Two of these carry the beam on which a print carriage runs; 40 a year.

Datum: deck top z = 0, beam front y = 0, y backward. The beam is 50 mm thick and spans z = 173 to 285. Its back has M8 threads 22 mm deep at z = 187 and 271.

The deck offers M8 clearance holes at y = -290, -170, 60 and 260, a 6 mm dowel hole at y = -250 and a dowel slot at y = 220, all in the part's mid-plane. Keep within 20 mm of that plane.

The carriage passes in front, reaching back to y = -1; its head comes down to z = 100. From z = 335 up it also reaches back over the beam, to y = 73. A chain tray lies on the beam's top and reaches back to y = 60, so the column may not rise above z = 285. A limit switch under the beam reaches back to y = 8. A test slide holder needs a seat at z = 75, with M4 threads at y = -57 and -9. Cable clips need M4 threads in the right side at (y, z) = (150, 95) and (92, 229).

The carriage drive peaks at 339 N along the beam, shared by both uprights.

One 25 mm plate of 6061 gives foot, column and beam seat in a single routed outline, with no welds to distort it.

The beam rests on a 36 mm ledge and is pulled against a vertical face by two M8 screws through the 60 mm thick column. A 14 mm relief hole in the corner lets the beam's edge seat fully, and leaves 22 mm of the ledge to bear. The ledge starts at y = 14, behind the carriage and 6 mm behind the limit switch.

The foot is 640 mm long and 75 mm high, which also sets the test holder's level. Two dowels place the upright and four M8 screws hold it. A sloped heel stiffens the column fore and aft, and a 56 mm window lightens it.

Along the beam the plate is thin. Taken as a 96 x 25 mm cantilever above the foot, it sways 170 x 154³ / 3EI = 0.024 mm at the drive's peak. Printing should therefore happen at steady speed.

The model, in CadQuery:

```python
"""Upright."""

import math
import cadquery as cq

UP = (0, 0, 1)
DOWN = (0, 0, -1)
LEFT = (-1, 0, 0)


def both(size, middle=0):
    return [middle - size, middle + size]


PITCH = {4: 0.7, 8: 1.25}
CLEAR = {8: 9}
DRILL_POINT = 118
PRESS = 0.03  # holes that grip a dowel are reamed this much under
DECK_Z = 1155
BEAM_Z = 1384
BEAM_H = 112
BEAM_T = 50
UPRIGHT_T = 25
UPRIGHT_Y = (-340, 300)
UPRIGHT_FOOT = 75
COLUMN_Y = (14, 110)
COLUMN_HEEL = 230
UPRIGHT_SCREWS, UPRIGHT_DOWELS, UPRIGHT_WINDOW, UPRIGHT_WINDOW_D, BEAM_SCREW_Z = (-290, -170, 60, 260), (-250, 220), (95, 90), 56, both(42)
CABLE_CLIPS = [(150, 95), (92, 229)]
HEAD_Y = -33
TEST_HOLDER_SCREWS = [(0, y) for y in both(24)]


def revolved_cut(body, points, way, profile):
    """Cut a profile (radius, depth), turned about way, at each point."""
    tool = cq.Workplane("XZ").polyline(profile).close().revolve(360, (0, 0, 0), (0, 1, 0)).val()
    for p in points:
        body = body.cut(cq.Workplane(obj=tool.moved(cq.Plane(p, normal=way).location)))
    return body


def tap_drill(m):
    return round(m - PITCH[m] + 0.001, 1)


def tapped(body, points, way, m, depth):
    """Blind threads, with the drill's run-out and point."""
    r, end = tap_drill(m) / 2, depth + 2 * PITCH[m]
    tip = end + r / math.tan(math.radians(DRILL_POINT / 2))
    return revolved_cut(body, points, way, [(0, 0), (m / 2, 0), (m / 2, depth), (r, depth), (r, end), (0, tip)])


def reamed(body, points, way, d, depth):
    """Blind holes, with the drill's point."""
    tip = depth + d / 2 / math.tan(math.radians(DRILL_POINT / 2))
    return revolved_cut(body, points, way, [(0, 0), (d / 2, 0), (d / 2, depth), (0, tip)])


(front, back), (near, far) = UPRIGHT_Y, COLUMN_Y
ledge, top = both(BEAM_H / 2, BEAM_Z - DECK_Z)

# outline corners (y, z) or (y, z, radius)
corners = [(front, 0), (back, 0), (back, UPRIGHT_FOOT, 8), (COLUMN_HEEL, UPRIGHT_FOOT, 30), (far, ledge - 5, 20), (far, top, 8), (BEAM_T, top), (BEAM_T, ledge),
           (near, ledge), (near, UPRIGHT_FOOT, 7), (front, UPRIGHT_FOOT, 8)]
side = cq.Workplane("YZ", origin=(-UPRIGHT_T / 2, 0, 0))
part = side.polyline([c[:2] for c in corners]).close().extrude(UPRIGHT_T)
for y, z, radius in (c for c in corners if len(c) == 3):
    part = part.edges(cq.selectors.NearestToPointSelector((0, y, z))).fillet(radius)

part = part.cut(side.moveTo(BEAM_T - 7, ledge).circle(14 / 2).extrude(UPRIGHT_T))  # relief for the beam's edge
part = part.cut(side.moveTo(*UPRIGHT_WINDOW).circle(UPRIGHT_WINDOW_D / 2).extrude(UPRIGHT_T))
part = part.cut(
    cq.Workplane("XZ", origin=(0, far, 0))
    .pushPoints([(0, BEAM_Z - DECK_Z + z) for z in BEAM_SCREW_Z])
    .circle(CLEAR[8] / 2)
    .extrude(far - BEAM_T)
)
part = tapped(part, [(0, y, 0) for y in UPRIGHT_SCREWS], UP, 8, 18)
part = reamed(part, [(0, y, 0) for y in UPRIGHT_DOWELS], UP, 6 - PRESS, 14)
part = tapped(part, [(x, y + HEAD_Y, UPRIGHT_FOOT) for x, y in TEST_HOLDER_SCREWS], DOWN, 4, 10)
part = tapped(part, [(UPRIGHT_T / 2, y, z) for y, z in CABLE_CLIPS], LEFT, 4, 10)

result = part
```
